Under the left edge of a cold frame's lid, a strip holds the glazing in from below. The stick that props the lid open also bears on this strip. Datum: the middle of its length, its underside, and the edge against the lid's side member.

- Space for it: 324 mm long, 16 mm wide, 10 mm deep, with the pane directly above.
- The stick is 15 mm deep and 8 mm thick. It runs between 3.8 and 11.8 mm from the side member, and the middle of its end meets the strip 14.8 mm in front of the centre.
- It leans 7.5 degrees off square to the lid, so its end tends to slide forward. The end is cut 15.5 degrees off square to the stick, longer on the front side.
- The load is about 9 N. The stick swings up from the rear, and people will push it up with the lid already lying on it.
- It must not slip off sideways towards the pane.

3,000 a year, outdoors.

The strip itself is simple: pine, 16 x 10 mm, crosscut to 323.2 mm for 0.8 mm of end play. The work is in the seat for the stick.

Since the stick slides in from the rear under load, I give it a ramp instead of a plain notch. The ramp sinks at 8 degrees over 36 mm to a depth of 5 mm and ends at a shoulder, which stops the end from sliding forward. Eight degrees added to the stick's lean of 7.5 matches its 15.5 degree end, so the two faces lie flat together.

Towards the pane a cheek 2.5 mm thick stays standing, 1.7 mm clear of the stick, and keeps it from slipping off. On the other side the cut runs out at the edge, where the lid's side member closes it. At the deepest point 5 mm of wood is left under the pane. The seat is routed with the strip tilted by 8 degrees, so the cutter makes the ramp in one level pass.

The model, in CadQuery:

```python
"""Left bead."""

from math import cos, radians, sin
import cadquery as cq

DEPTH = 400
PLANK_H = 70
FOOT_H = 20
REAR_TOP = FOOT_H + 2 * PLANK_H
BATTEN_Y = 117
LID_ANGLE = 61
FRAME_W = 38
BEAD_W = 16
BEAD_T = 10
LIGHT_W = DEPTH - 2 * FRAME_W
FIT = 0.8  # end play of the beads
SHORT_BEAD_L = LIGHT_W - FIT
SEAT_D, SEAT_L, SEAT_RAMP, SEAT_CHEEK, SEAT_R = 5, 45, 8, 2.5, 3  # in the left bead a ramp leads the prop to a shoulder
HINGE_RISE = 2
KNUCKLE_R = 2.5
PROP_W = 15
PROP_ANGLE = 36.5
PIVOT_Z = 193
AXIS_Y, AXIS_Z = DEPTH / 2 + KNUCKLE_R, REAR_TOP + HINGE_RISE
PROP_LEAN = PROP_ANGLE + LID_ANGLE - 90
PROP_MITRE = PROP_LEAN + SEAT_RAMP  # the prop's end lies flat on the ramp
SHOULDER = PROP_W / 2 / cos(radians(PROP_MITRE)) + 0.5  # from the middle of that end
TIP_D = SEAT_D - SHOULDER * sin(radians(SEAT_RAMP))
PIVOT_TO_LID = (AXIS_Y + BATTEN_Y) * sin(radians(LID_ANGLE)) + (AXIS_Z - PIVOT_Z) * cos(radians(LID_ANGLE))
PROP_L = (PIVOT_TO_LID + TIP_D) / cos(radians(PROP_LEAN))
TIP_X = (AXIS_Y + BATTEN_Y - PROP_L * cos(radians(PROP_ANGLE)) + TIP_D * sin(radians(LID_ANGLE))) / cos(radians(LID_ANGLE)) - AXIS_Y
SEAT = cq.Plane(
    origin=(TIP_X + SHOULDER * cos(radians(SEAT_RAMP)), 0, SEAT_D),
    xDir=(cos(radians(SEAT_RAMP)), 0, sin(radians(SEAT_RAMP))),
    normal=(-sin(radians(SEAT_RAMP)), 0, cos(radians(SEAT_RAMP))),
)


def make_right_bead():
    return cq.Workplane("XY").box(SHORT_BEAD_L, BEAD_W, BEAD_T, centered=(True, False, False))


seat = (
    cq.Workplane(SEAT)
    .center(-SEAT_L / 2, BEAD_W - SEAT_CHEEK - (BEAD_W + SEAT_R) / 2)
    .placeSketch(cq.Sketch().rect(SEAT_L, BEAD_W + SEAT_R).vertices().fillet(SEAT_R))
    .extrude(-BEAD_T)
)

result = make_right_bead().cut(seat)
```
